Two of these members, one on each side, form the backbone of a treadmill's folding deck. Distances are from the pivot axis.

- A 20 mm pivot boss passes through the member and is welded in.
- Brackets for rollers and running board stand on its top face, 14 mm above the axis. The rearmost ends 1,456 mm behind; the hood's fixing is about 90 mm ahead.
- A leg fork with a 26 mm gap straddles it, on an M8 bolt 1,210 mm behind and 5 mm below the axis.
- The leg meets the floor 1,256 to 1,310 mm behind, depending on the slope.
- A cushion is screwed on top 742 mm behind, and a sensor 129 mm behind, with 4.2 mm tapping screws.
- A running footfall puts up to 1,910 N on the member at the cushion.
- The underside may be no lower than 30 mm below the axis.
- 100,000 a year, one part for both sides.

Bending at the cushion decides this part, and is worst with the leg farthest back: 1,910 × 742 × 568 / 1,310 = 614 Nm. I choose stock rectangular tube, 38 mm high and 25 mm wide with a 2 mm wall, which fits the fork with 0.5 mm on each side. Less the cushion's screw hole, its section modulus is about 2,030 mm³, so the stress is about 300 MPa. That rules out S235 and asks for S355.

The tube is sawn to 1,556 mm and drilled in a jig. The boss hole, 20.25 mm, goes through both side walls, so that the boss can be welded at each. It removes much of the wall, but the bending moment is near zero at the pivot.

The 8.5 mm leg hole lies at mid-height, where bending stress is least. Both screw pilots are in the top wall on the centre line, so the same tube serves left and right; the sensor's hole stays empty on one side.

CAD program (FreeCAD, mm):

```python
"""Side tube. y runs forward from the pivot axis; z = 0 is the tube's mid-height, 5 mm below that axis."""

import FreeCAD as App
import Part
from FreeCAD import Vector
from math import sqrt

PILOT = 3.4
WELD_FIT = 0.25  # of a hole round what is welded into it
BOSS_D = 20
FRAME_W = 25
FRAME_H = 38
FRAME_WALL = 2
FRAME_Z = -5
FRAME_FRONT = 100
FRAME_TOP = FRAME_Z + FRAME_H / 2
ROLLER_Z = 37.5
DRIVE_Y = -165
IDLER_Y = -1424
SLOT_START = 20
TAKE_UP = 12
FRAME_REAR = IDLER_Y - SLOT_START - TAKE_UP
CUSHION_Y = -742
LEG_Y = -1210
MAGNET_R = 33
REED_Y, REED_SCREW = DRIVE_Y + sqrt(MAGNET_R**2 - (ROLLER_Z - FRAME_TOP - 4) ** 2), 9


def rounded_bar(w, h, r):
    """A bar as long as the frame, with its long edges rounded."""
    bar = Part.makeBox(w, FRAME_FRONT - FRAME_REAR, h, Vector(-w / 2, FRAME_REAR, -h / 2))
    long_edges = [e for e in bar.Edges if abs(e.tangentAt(e.FirstParameter).y) > 0.9]
    return bar.makeFillet(r, long_edges)


def cross_hole(d, y, z):
    """A hole through both sides of the tube."""
    return Part.makeCylinder(d / 2, 2 * FRAME_W, Vector(-FRAME_W, y, z), Vector(1, 0, 0))


pilots = [
    Part.makeCylinder(PILOT / 2, FRAME_H / 4, Vector(0, y, FRAME_H / 2), Vector(0, 0, -1))
    for y in (CUSHION_Y, REED_Y + REED_SCREW)
]

tube = rounded_bar(FRAME_W, FRAME_H, 2 * FRAME_WALL)
tube = tube.cut(rounded_bar(FRAME_W - 2 * FRAME_WALL, FRAME_H - 2 * FRAME_WALL, FRAME_WALL))
tube = tube.cut(cross_hole(BOSS_D + WELD_FIT, 0, -FRAME_Z))
tube = tube.cut(cross_hole(8.5, LEG_Y, 0))
for pilot in pilots:
    tube = tube.cut(pilot)

result = tube
Part.show(result)
```
